- Links a rotator's shaft to the socket of the grab that hangs below it. It is the only link, and carries weight and torque.
- Datum: the crossing of the pin's axis with the shaft's vertical axis.
- Shaft: 59 mm diameter with a 30 mm cross hole.
- Socket: 102 mm outside, 59.2 mm bore, same 30 mm cross hole through both walls.
- Loads: 26 kN pull including shock, and 840 N m of torque in either direction.
- The rotator's 195 mm flange hangs 83 mm above the pin's axis and gets in the way of tools coming from straight above.
- The grab's deck lies 50 mm below the pin's axis.
- The owner draws the pin with a hammer and punch to swap rotators. It must not work loose in between.
- Rain, mud, knocks from logs. 60 a year.

Where shaft meets socket the pin is cut in two planes. Each takes 13 kN of pull and 840 N m / 59 mm = 14 kN from torque, together about 19 kN. On a 29.8 mm pin that is 28 MPa. The standard hole therefore leaves plenty of strength, and 42CrMo4 is chosen against bruising when the load reverses.

It is a plain bar, 29.8 mm in diameter, so it has 0.2 mm of play and can be driven out after a winter. It is faced and drilled, then ground centreless.

The length is 150 mm, or 24 mm beyond the socket on each side. That holds a 5 mm washer and a 6 mm cross hole at 60 mm from the middle for a spring pin, with 12 mm of metal outside the hole. A plain pin can be turned so the spring pins slant past the flange. They are 80 mm long, and must lean at least 60 degrees from upright to be driven out clear of the deck. Chamfers of 2 mm lead it in.

The model, in build123d:

```python
"""Cross pin, drawn upright: z runs along the pin, which lies level in use. The origin is its middle."""

from build123d import *

LEAD = 1  # half the pin's lead-in chamfer
CROSS_D = 30
CROSS_L = 150
CROSS_PLAY = 0.2
KEEPER_D = 6
KEEPER_AT = 60


def radial(angle, r, z):
    """A place at r from the z axis and at height z, its own z pointing outward."""
    return Rot(0, 0, angle) * Pos(r, 0, z) * Rot(0, 90, 0)


with BuildPart() as pin:
    Cylinder((CROSS_D - CROSS_PLAY) / 2, CROSS_L)
    chamfer(pin.edges().filter_by(GeomType.CIRCLE), 2 * LEAD)
    with Locations([radial(0, 0, side * KEEPER_AT) for side in (1, -1)]):
        Hole(KEEPER_D / 2)

result = pin.part
```
